Before pumping, the user of a hydraulic press closes the gap to the work by turning a screw in the jack's ram with the fingers, up to 25 mm; the screw then carries the pressing force, at most 207 kN, into the beam above and must not turn back. Heights are from the jack's sole with everything run in: the ram's M27 x 2 nut reaches from 176 to 212 mm, the ram below it is hollow, 34.1 mm wide, down to 59, and the beam's flat plate is at 235 with a locating ring below it, 10 mm high, 45 mm in bore and 53 at its mouth. A 4 x 32 mm dowel must keep the screw from being run out too far, the jack's cap, with an O-ring of 47.5 mm bore, must pass over the screw's head for seal changes, and 3,000 a year are needed.

Run out, the screw is a short column, and its thinnest loaded section is the 24.4 mm relief above the thread: 207,000 / 468 mm² = 443 MPa. Quenched and tempered 42CrMo4 bar yields at 650 in the thickness that the head needs, so the part is turned from that. The 2 mm pitch rises only 1.4 degrees and holds itself under load.

The head has two steps. The lower is a knurled collar, 46 mm across and 12 high, which ends 1 mm below the locating ring where fingers can reach it. It still passes through the cap's O-ring. Run in, it sits on the nut and takes the load off the thread. The upper step is a 44 mm saddle that turns in the 45 mm ring; its chamfered edge finds the ring's mouth.

The tail below the thread is 24.4 mm thick, so it passes through the nut before the dowel is pressed in. The dowel's hole is at 149 mm, which puts the dowel's upper side 25 mm below the nut. It is reamed to 3.98 mm to grip.

CAD program (FreeCAD, mm):

```python
"""Extension screw. M27 x 2, turned by its knurled collar while the saddle stays in the ring; the pin in its tail keeps it from being run out too far."""

import math

import FreeCAD as App
import Part
from FreeCAD import Vector

CHANNEL_H = 100
HEIGHT = 1500
THRUST_T = 15
THRUST_Z = HEIGHT - CHANNEL_H - THRUST_T
RING_H = 10
CARRIAGE_Z = 1148
JACK_PLATE_T = 2
JACK_Z = CARRIAGE_Z + JACK_PLATE_T
SCREW_TRAVEL = 25
JACK_H = THRUST_Z - JACK_Z
CORNER_RADIUS = 0.5
SLEEVE_TOP = 212
SLEEVE_Z = 176
SADDLE_D, SADDLE_FACE_D, SADDLE_CHAMFER = 44, 38, 1.5
KNURL_D, KNURL_TOP = 46, JACK_H - RING_H - 1  # fingers reach it below the ring, and the cap's O-ring passes over it
SCREW_D, SCREW_PITCH, SCREW_CORE_D, SCREW_TAIL_L = 27, 2, 24.4, 12
CROSS_PIN_D = 4
SCREW_RELIEF_Z = SLEEVE_TOP - 2 * SCREW_PITCH
CROSS_PIN_HOLE = CROSS_PIN_D - 0.02
STOP_PIN_Z = SLEEVE_Z - SCREW_TRAVEL - CROSS_PIN_D / 2


def half_section(*outline):
    """The half section of a round piece, corner by corner: radius, z and, if the corner is rounded, its fillet."""
    points = [Vector(corner[0], 0, corner[1]) for corner in outline]
    edges = []
    last = points[0]
    for i in range(1, len(outline)):
        point = points[i]
        if len(outline[i]) == 3:
            size = outline[i][2]
            back = (points[i - 1] - point).normalize()
            ahead = (points[i + 1] - point).normalize()
            half = back.getAngle(ahead) / 2
            first = point + back * (size / math.tan(half))
            middle = point + (back + ahead).normalize() * (size / math.sin(half) - size)
            final = point + ahead * (size / math.tan(half))
            edges.append(Part.LineSegment(last, first).toShape())
            edges.append(Part.Arc(first, middle, final).toShape())
            last = final
        else:
            edges.append(Part.LineSegment(last, point).toShape())
            last = point
    edges.append(Part.LineSegment(last, points[0]).toShape())
    return Part.Face(Part.Wire(edges))


thread, core, knurl, saddle = SCREW_D / 2, SCREW_CORE_D / 2, KNURL_D / 2, SADDLE_D / 2
end, start = STOP_PIN_Z - SCREW_TAIL_L / 2, STOP_PIN_Z + SCREW_TAIL_L / 2
section = half_section((0, end), (core - 1, end), (core, end + 1), (core, start), (thread, start + thread - core), (thread, SCREW_RELIEF_Z),
                       (core, SCREW_RELIEF_Z), (core, SLEEVE_TOP), (knurl - 0.5, SLEEVE_TOP), (knurl, SLEEVE_TOP + 0.5),
                       (knurl, KNURL_TOP), (saddle, KNURL_TOP + knurl - saddle, CORNER_RADIUS),
                       (saddle, JACK_H - SADDLE_CHAMFER), (SADDLE_FACE_D / 2, JACK_H), (0, JACK_H))
screw = section.revolve(Vector(0, 0, 0), Vector(0, 0, 1), 360)
screw = screw.cut(Part.makeCylinder(CROSS_PIN_HOLE / 2, SCREW_D, Vector(0, -SCREW_D / 2, STOP_PIN_Z), Vector(0, 1, 0)))

result = screw
Part.show(result)
```
